We need the pane over the face of a hand-held toy. A round display with a 32.4 mm lit circle must shine through it, while everything round the display stays hidden.

Measure from the toy's vertical axis and the table. The opening is an oval, 55 wide and 36.6 high, centred at height 99, and it widens inward by 1 degree a side, to an inner edge rounded by 0.4. It is cut in a 2.2 mm wall that is hollow toward the front: radius 28 outside, about a level crosswise line 47 ahead of the axis at height 99.5. Behind the wall, at radius 31.48 about the same line, stands an oval support rim, 56.6 by 39 outside and 1.4 thick. The display's mask comes forward to 19 ahead of the axis.

In a fall the pane takes 800 N inward. A child may pull at it with 90 N. It is wiped daily. 10,000 a year.

The pane must pass light, hide what is dark and survive a blow, so it is smoked polycarbonate, injection moulded in a polished tool.

It goes in from inside. A flange 1 mm wider than the opening at the sides and 1.5 mm at top and bottom keeps it from being pulled out. The flange is 1.2 mm thick and follows the hollow wall, which fills the gap to the support rim but for a few hundredths. A blow therefore goes straight into the rim: 800 N over about 200 mm² is 4 MPa.

The front is a dome of 38 mm radius with a 1.6 mm wall. Its tip stands 32 mm ahead of the axis, well clear of the mask. The outer edge is rounded by 1 mm for small fingers. Inside, the dome meets its side wall in a 0.8 mm radius, and the flange's root has 0.4 mm, because polycarbonate cracks from sharp corners. The gap to the opening is 0.15 mm all round.

A blow works the dome harder than the rim. On a flat floor, 800 N presses it in by some 2 mm, and 11 mm are free behind it. Flattening bends its skin by half the wall over the radius: 0.8/37.2 is 2.2% in both directions, as hard on the material as 3.4% in one. Polycarbonate yields at about 6%, so the dome springs back. A hard edge, such as a step's, can still dent it.

The model, in CadQuery:

```python
"""Visor."""

import math
import cadquery as cq

WALL = 2.2
DRAFT = 1
FLOOR_R = 0.8
ROOT_R = 0.4
HEAD_R = 35.5
FACE_Z = 99
SCOOP_R = 28
SCOOP_Y = -47
SCOOP_Z = 99.5
VISOR_A, VISOR_B = 27.5, 18.3
VISOR_R, VISOR_TIP, VISOR_WALL, VISOR_EDGE = 38, -32, 1.6, 1  # bulge and wall
FLANGE_T, PANE_PLAY = 1.2, 0.15


def tan(degrees):
    return math.tan(math.radians(degrees))


def across(y):
    """The upright plane at y, drawn as seen from the front; it extrudes toward the front."""
    return cq.Workplane("XZ", origin=(0, y, FACE_Z))


def scoop(deeper):
    plane = cq.Plane((-2 * HEAD_R, SCOOP_Y, SCOOP_Z), xDir=(0, -1, 0), normal=(1, 0, 0))
    return cq.Workplane(plane).circle(SCOOP_R + deeper).extrude(4 * HEAD_R)


def visor_opening(grow=0):
    a, b = VISOR_A + grow - 0.15, VISOR_B + grow - 0.15
    depth = 21
    draft = depth * tan(DRAFT)
    return (
        across(-34)
        .ellipse(a, b)
        .workplane(offset=-depth)
        .ellipse(a + draft, b + draft)
        .loft(ruled=True)
    )


def visor_dome(inset):
    plane = cq.Plane((0, VISOR_TIP + VISOR_R, FACE_Z), xDir=(0, 1, 0), normal=(0, 0, 1))
    return cq.Workplane(plane).sphere(VISOR_R - inset)


def make_visor():
    flange = (
        across(-10)
        .ellipse(VISOR_A + 1, VISOR_B + 1.5)
        .extrude(20)
        .cut(scoop(WALL + 0.05))
    )
    room = (
        visor_opening(-PANE_PLAY - VISOR_WALL)
        .intersect(visor_dome(VISOR_WALL))
        .faces("%SPHERE").edges().fillet(FLOOR_R)
    )
    visor = (
        visor_opening(-PANE_PLAY)
        .intersect(visor_dome(0))
        .faces("%SPHERE").edges().fillet(VISOR_EDGE)
        .union(flange)
    )
    # the root, where the pane rises out of the flange
    root = cq.selectors.BoxSelector(
        (-VISOR_A - 0.5, -25, FACE_Z - VISOR_B - 0.7),
        (VISOR_A + 0.5, -16, FACE_Z + VISOR_B + 0.7),
        boundingbox=True,
    )
    return (
        visor.edges(root).sort(lambda e: e.Length())[-1].fillet(ROOT_R)
        .intersect(scoop(WALL + 0.05 + FLANGE_T))
        .cut(room)
    )


result = make_visor()
```
